- Left side of an equipment cage that hangs under a drone's tail plate.
- Datum: centre plane x = 0, aircraft's centre y = 0 (aft positive), plate's underside z = 0.
- M4 bolts in the plate: (-113, 180), (-113, 238). The plate ends at x = -124, y = 250.
- The cage's floor meets the wall's inner face at x = -98, with M4 screws at z = -177, y = 94, 160 and 268. The floor's underside is at z = -190, and it runs from y = 76 to 286.
- A 0.74 kg rectifier with its fan sits outside on M4 screws at y = 180 and 244, z = -160 and -64.
- Sponge pads for a battery, 80 x 15, press inside at y = 128, z = -158.5 and -54.5.
- A leg's socket fills the plate's underside outboard of x = -104, ahead of y = 161.
- Load: 100 N down at y = 160. Another wall takes sway.
- Fertiliser mist; 300 a year.

The wall is a sheet with one fold: 2 mm 5052-H32, laser-cut and anodised. Its 24 mm flange turns outward, where a spanner reaches the bolts, and runs only from y = 168 to 250, behind the leg's socket.

The load hangs ahead of both bolts, so the front one carries 100 × (238 - 160) / 58 = 134 N. Its lever to the wall is 14 mm. The 1.9 N m bends about 26 mm of flange, 12 ahead of the bolt and 14 behind it: 1,900 / (26 × 2² / 6) = 110 MPa, under the alloy's yield of some 190 MPa.

The wall keeps its full length at the bottom, for the floor, and slopes in toward the flange above. A window of 66 x 85 mm between the two sponge pads saves about 30 g. The seven holes for floor and rectifier are 4.5 mm and cut in the flat.

CAD program (build123d, mm):

```python
"""Left cage wall. Here z counts from the ground: the tail plate's underside, the brief's z = 0, lies at z = 560."""

import math
from build123d import *

PLATE = 4
RAIL_LOW = 564
UNDER = RAIL_LOW - PLATE
CAGE_HALF, CAGE_LOW, CAGE_T, CAGE_R, CAGE_FLANGE = 100, 370, 2, 2, 24
LIP_SCREWS = ((94, 160, 268), 383)
CAGE_Y, CAGE_FLANGE_Y, CAGE_SHOULDER, CAGE_SCREWS = (76, 286), (168, 250), 518, (113, (180, 238))
WALL_UNIT, WALL_SCREWS = (212, 448), (64, 96)
CLEAR = {3: 3.4, 4: 4.5, 5: 5.5, 6: 6.6}
LOW = (Align.CENTER, Align.CENTER, Align.MIN)
DOWN = (0, 0, -1)
SIDES = (-1, 1)


def facing(at, way):
    """A place whose z axis points along way."""
    return Plane(origin=at, z_dir=way).location


def both(points):
    """The points and their images across the centre plane."""
    return [(s * p[0], *p[1:]) for p in points for s in SIDES]


def grid(size, at=(0, 0)):
    return [(at[0] + i * size[0] / 2, at[1] + j * size[1] / 2) for i in SIDES for j in SIDES]


def outline(points, plane=Plane.XY, r=0):
    """A polygon as a sketch, its corners rounded to r."""
    turn = sum(a[0] * b[1] - a[1] * b[0] for a, b in zip(points, [*points[1:], points[0]]))
    with BuildSketch(plane) as shape:
        Polygon(*(points if turn > 0 else points[::-1]), align=None)
        if r:
            fillet(shape.vertices(), r)
    return shape.sketch


def rods(points, way, d, length, mode=Mode.ADD):
    """Round bosses that start at the points and run along way."""
    with Locations(*(facing(p, way) for p in points)):
        Cylinder(d / 2, length, align=LOW, mode=mode)


def holes(points, way, d, depth):
    rods(points, way, d, depth, Mode.SUBTRACT)


def at_z(points, z):
    return [(p[0], p[1], z) for p in points]


CAGE_BOLTS = both([(CAGE_SCREWS[0], y) for y in CAGE_SCREWS[1]])
LIP_HOLES = [(y, LIP_SCREWS[1]) for y in LIP_SCREWS[0]]
WALL_HOLES = [*grid(WALL_SCREWS, WALL_UNIT), *LIP_HOLES]
WALL_WINDOW = (119, 453.5, 66, 85)


def cage_wall():
    """The outline of a side wall, (y, z)."""
    return [(CAGE_Y[0], CAGE_LOW), (CAGE_Y[1], CAGE_LOW), (CAGE_Y[1], CAGE_LOW + 30), (CAGE_FLANGE_Y[1], CAGE_SHOULDER), (CAGE_FLANGE_Y[1], UNDER),
            (CAGE_FLANGE_Y[0], UNDER), (CAGE_FLANGE_Y[0], UNDER - 16), (CAGE_Y[0], CAGE_SHOULDER)]


def folded_sheet(line, outer, inner):
    """The cage's sheet along its whole length, from its section (x, z) and the outer and inner corners of its bends."""
    with BuildPart() as sheet:
        with BuildSketch(Plane.XZ.offset(-CAGE_Y[0])) as shape:
            add(outline(line))
            for corner, r in ((outer, CAGE_R + CAGE_T), (inner, CAGE_R)):
                fillet([v for v in shape.vertices() if math.dist((abs(v.X), v.Y), corner) < 0.01], r)
        extrude(amount=CAGE_Y[0] - CAGE_Y[1])
    return sheet.part


def make_right_cage_wall():
    """Hangs by its flange from the tail plate."""
    outer, inner, tip = (CAGE_HALF - CAGE_T, UNDER), (CAGE_HALF, UNDER - CAGE_T), CAGE_HALF + CAGE_FLANGE
    with BuildPart() as side:
        add(folded_sheet([(outer[0], CAGE_LOW), (inner[0], CAGE_LOW), inner, (tip, inner[1]), (tip, UNDER), outer], outer, inner))
        extrude(outline(cage_wall(), Plane.YZ), amount=tip, mode=Mode.INTERSECT)
        with BuildSketch(Plane.YZ):
            with Locations(WALL_WINDOW[:2]):
                RectangleRounded(*WALL_WINDOW[2:], 8)
            with Locations(*WALL_HOLES):
                Circle(CLEAR[4] / 2)
        extrude(amount=tip, mode=Mode.SUBTRACT)
        holes(at_z(CAGE_BOLTS, UNDER), DOWN, CLEAR[4], CAGE_T)
    return side.part


with BuildPart() as side:
    add(mirror(make_right_cage_wall(), about=Plane.YZ, mode=Mode.PRIVATE))

result = side.part
```
